- Carries the ratings of a busbar trunking length (690 V, 630 A, IP55) where a fitter can read them on the hung run.
- Surface: the flat, painted steel front of the casing, about 20 K above a room at up to 35 °C.
- Free area, from the joint centre along the casing: 131 mm, where a collar ends, to 363 mm, where an opened outlet flap reaches. In height, 63.5 mm above and below the casing's middle, between the edge lips.
- It must not need holes in the casing, which would have to be sealed.
- Indoors; handled during hanging and wiped now and then.
- One on each length, 20,000 a year.

Holes are ruled out, so the label is self-adhesive. Polyester film suits a painted steel face at 35 + 20 = 55 °C and stands wiping.

It is a plain rectangle of 108 x 64 mm, 0.2 mm thick, cut on a steel-rule die. The free area is 232 mm long and 127 mm high, so the label can be placed by hand and still stay clear of the collar, the lips and an opened flap. It lies wholly on flat sheet and has no bend to follow.

The corners are rounded to 2 mm, because sharp corners are the first to lift when hands and cloths rub over them.

The part in build123d (millimetres):

```python
"""Label. The origin is the middle of its adhesive back, with y up and z away from the casing.
On the casing this point lies 200 mm from the joint centre and 16 mm below the middle."""

from build123d import *

LABEL = (108, 64)
LABEL_T = 0.2
LABEL_R = 2


def boss(places, size, z0, z1, r=0, taper=0, mode=Mode.ADD):
    """Adds a block at each place, of that size at z0 and narrowing toward z1."""
    with BuildPart() as block:
        with BuildSketch(Plane.XY.offset(z0)) as plan:
            Rectangle(*size)
            if r:
                fillet(plan.vertices(), r)
        extrude(amount=z1 - z0)
        if taper:
            draft(block.faces().sort_by(Axis.Z)[1:-1], Plane.XY.offset(z0), taper if z1 > z0 else -taper)
    with Locations(places):
        add(block.part, mode=mode)


with BuildPart() as label:
    boss([(0, 0)], LABEL, 0, LABEL_T, LABEL_R)

result = label.part
```
